- The part carries one wheel's stub axle below the crossbeam of a two-wheeled garden cart.
- Datum: the axle's centreline, 203 mm above the ground.
- Beam: 40 mm square tube, its underside 132 mm above the datum. The leg is welded there.
- Axle: 25 mm bright round bar, h11, level and square to the cart's length. It passes through the leg and is welded to it on both sides, so the far side must be reachable with a torch.
- The wheel's centre is 162 mm outboard of the leg's middle.
- Wheel spacer: a loose sleeve on the axle, 28 mm across, that starts 0.4 mm outboard of the leg. No weld may stand round the axle on the leg's outer face.
- Load: 3,120 N up at the wheel in a bump.
- Ground clearance must stay at 150 mm or more.
- Wet soil and grass get everywhere; water must run out.
- Needed: 40,000 a year.

The wheel stands 162 mm outboard, so the leg is bent by 3,120 × 0.162 = 505 N m. A rectangular tube suits that: 40 mm across the cart, 35 mm along it, 3 mm wall. The full section sees 116 MPa.

The weak place is the 25 mm axle hole, which takes most of the inner and outer walls. If the whole moment passed there, the section modulus of about 1,770 mm³ would see 285 MPa. Mild steel yields at 235, so the leg is S355.

The 35 mm depth leaves 5 mm on each side of the bar for the weld. The tube runs 26 mm below the axle's centre and stays open. The torch reaches the outer wall from inside through that foot, and water drains there. Clearance is 203 − 26 = 177 mm.

The tube is rolled to order, as 40 × 35 × 3 mm in S355 is not a usual stock size. A year's 40,000 legs take 6.3 km of it, about 20 tonnes. It is sawn square to 158 mm and drilled 25 H11 through both walls in one pass, so the two holes line up and the h11 bar slides in.

The model, in OpenSCAD:

```openscad
// Leg.

$fn = 96;

FLOOR_Z = 201;
TUBE = 25;
SADDLE_T = 4;
BEAM = 40;
RIB_H = TUBE + SADDLE_T;
BEAM_Z = FLOOR_Z - RIB_H - BEAM / 2;
LEG_W = 40;
LEG_D = 35;
LEG_WALL = 3;
LEG_R = 4;
LEG_END = -26;
AXLE_HOLE = 25;

module rounded_rect(w, h, r) {
    offset(r = r)
        square([w - 2 * r, h - 2 * r], center = true);
}

module box_section(w, h, wall, r) {
    difference() {
        rounded_rect(w, h, r);
        rounded_rect(w - 2 * wall, h - 2 * wall, r - wall);
    }
}

module leg() {
    translate([0, 0, LEG_END])
        linear_extrude(height = BEAM_Z - BEAM / 2 - LEG_END)
            box_section(LEG_W, LEG_D, LEG_WALL, LEG_R);
}

module axle_hole() {
    rotate([0, 90, 0])
        cylinder(h = 2 * LEG_W, d = AXLE_HOLE, center = true);
}

difference() {
    leg();
    axle_hole();
}
```
